- Joins one solid wire to a circuit board without stripping: the wire is pushed in sideways with about 30 N, and the joint must stay tight at 1.5 A.
- Wire: copper 0.51 to 0.57 mm, about 1.0 mm over the insulation. It ends up 11.4 mm above the board.
- Plastic guide: a pocket of 2.54 x 0.54 mm at its narrowest, turned 45 degrees to the wire. Free height above the board is 13.7 mm.
- Board: 1.6 mm thick, with a plated hole of 1.0 mm (+0.09, -0.06), its centre 0.85 mm to one side of the pocket's. Solder is ruled out here.
- The die cannot pierce slots narrower than 0.8 of the sheet thickness.
- Eight to a jack, 4 million a year.

A flat fork does the whole job, stamped from 0.4 mm phosphor bronze and tinned. It is 2.4 mm wide, which leaves at least 0.07 mm at each edge and face of the pocket.

The slit must be far narrower than the copper, yet the die stops at 0.32 mm. The 45-degree pocket solves this: a slit of 0.6 mm leaves only 0.6 cos 45° - 0.4 sin 45° = 0.14 mm along the wire. The tines spring open on the copper and keep pressing. The slit is 6.4 mm long, so they can give. A vee 0.6 mm deep leads the wire in, and the wire ends 1.5 mm below it.

The tail is an eye bowed to 1.16 mm, which the 1.0 mm hole squeezes. Its opening starts at 0.34 mm, just above the die's limit. Shoulders 2.0 mm wide stand on the board and take the 30 N. The stem is offset by 0.85 mm to meet the hole.

The eye's two ends, where the legs join and cannot give, are 0.84 mm wide, which is 0.93 mm across the corners of the 0.4 mm sheet. The hole is 0.94 to 1.09 mm, so they pass without touching; at 1.02 mm, or 1.10 mm across the corners, they would cut into its plating. Both ends stay this narrow for 0.2 mm into the hole, past the round ends of the opening, before the legs bow out. The legs are 0.23 mm wide there and 0.34 mm in the middle.

The part in FreeCAD (millimetres):

```python
"""IDC."""

import math

import FreeCAD as App
import Part
from FreeCAD import Vector

SEAM = 16.0
TAIL_OUT = 0.8
BOARD_T = 1.6
IDC_TIP = 29.5
IDC_W, IDC_T, IDC_LAND, IDC_VEE = 2.4, 0.4, 0.45, 0.6
IDC_SLIT = 0.6
SLIT_L = 6.4
SLIT_R = 0.28
STEM_W, STEM_L, STEM_OFFSET, TAIL_W, TAIL_TIP, EYE_W, EYE_L = 2.0, 2.4, 0.85, 0.84, 0.45, 0.34, 1.7  # eye-of-needle press-fit tail
EYE_BOW, TAIL_BOW = 0.08, 0.21  # each leg's inside and outside as stamped, before rounding; the plated hole, 1.0 +0.09 -0.06 to IEC 60352-5, presses it in
EYE_END = 0.2  # the legs cannot give at their ends, so there the tail stays narrower than the hole


def outline(*corners):
    """A polygon as a face; a third number rounds that corner."""
    corners = corners[::-1]
    points = [Vector(c[0], c[1], 0) for c in corners]
    bends = []
    for i, corner in enumerate(points):
        if len(corners[i]) < 3:
            bends.append([corner])
            continue
        radius = corners[i][2]
        back = (points[i - 1] - corner).normalize()
        ahead = (points[(i + 1) % len(points)] - corner).normalize()
        half = back.getAngle(ahead) / 2
        setback = radius / math.tan(half)
        inward = (back + ahead).normalize()
        bends.append([corner + back * setback,
                      corner + inward * (radius / math.sin(half) - radius),
                      corner + ahead * setback])
    edges = []
    for i, bend in enumerate(bends):
        edges.append(Part.LineSegment(bends[i - 1][-1], bend[0]).toShape())
        if len(bend) == 3:
            edges.append(Part.Arc(*bend).toShape())
    return Part.Face(Part.Wire(edges))


def mirrored(*corners):
    """The corners of one side, and then those of the other."""
    return [*corners, *[(-x, *rest) for x, *rest in reversed(corners)]]


def idc_corners():
    """The blade's outline, its slit with the cutting vee, and its eye, from the board (y = 0) to the tips. Broad shoulders stand on the board."""
    tip, x, r, mid = IDC_TIP - SEAM, IDC_W / 2, IDC_T / 2, -BOARD_T / 2
    stem = mirrored((STEM_W / 2, STEM_L, r), (STEM_W / 2, 0, r), (TAIL_W / 2, 0), (TAIL_W / 2, -EYE_END, r),
                    (TAIL_W / 2 + TAIL_BOW, mid, EYE_L / 2), (TAIL_W / 2, EYE_END - BOARD_T, r), (TAIL_W / 2, -BOARD_T, r),
                    (TAIL_TIP / 2, -BOARD_T - TAIL_OUT, r))
    blade = [(STEM_OFFSET + u, *rest) for u, *rest in stem] + mirrored((-x, STEM_L + x, r), (-x, tip, r))
    slit = mirrored((x - IDC_LAND, tip + IDC_T), (x - IDC_LAND, tip), (IDC_SLIT / 2, tip - IDC_VEE, r), (IDC_SLIT / 2, tip - SLIT_L, SLIT_R))
    eye = mirrored((EYE_W / 2, mid + EYE_L / 2, EYE_W / 2), (EYE_W / 2 + EYE_BOW, mid, EYE_L), (EYE_W / 2, mid - EYE_L / 2, EYE_W / 2))
    return blade, slit, [(STEM_OFFSET + u, *rest) for u, *rest in eye]


blade, slit, eye = [outline(*corners).extrude(Vector(0, 0, IDC_T)) for corners in idc_corners()]
idc = blade.cut(slit).cut(eye)

result = idc
Part.show(result)
```
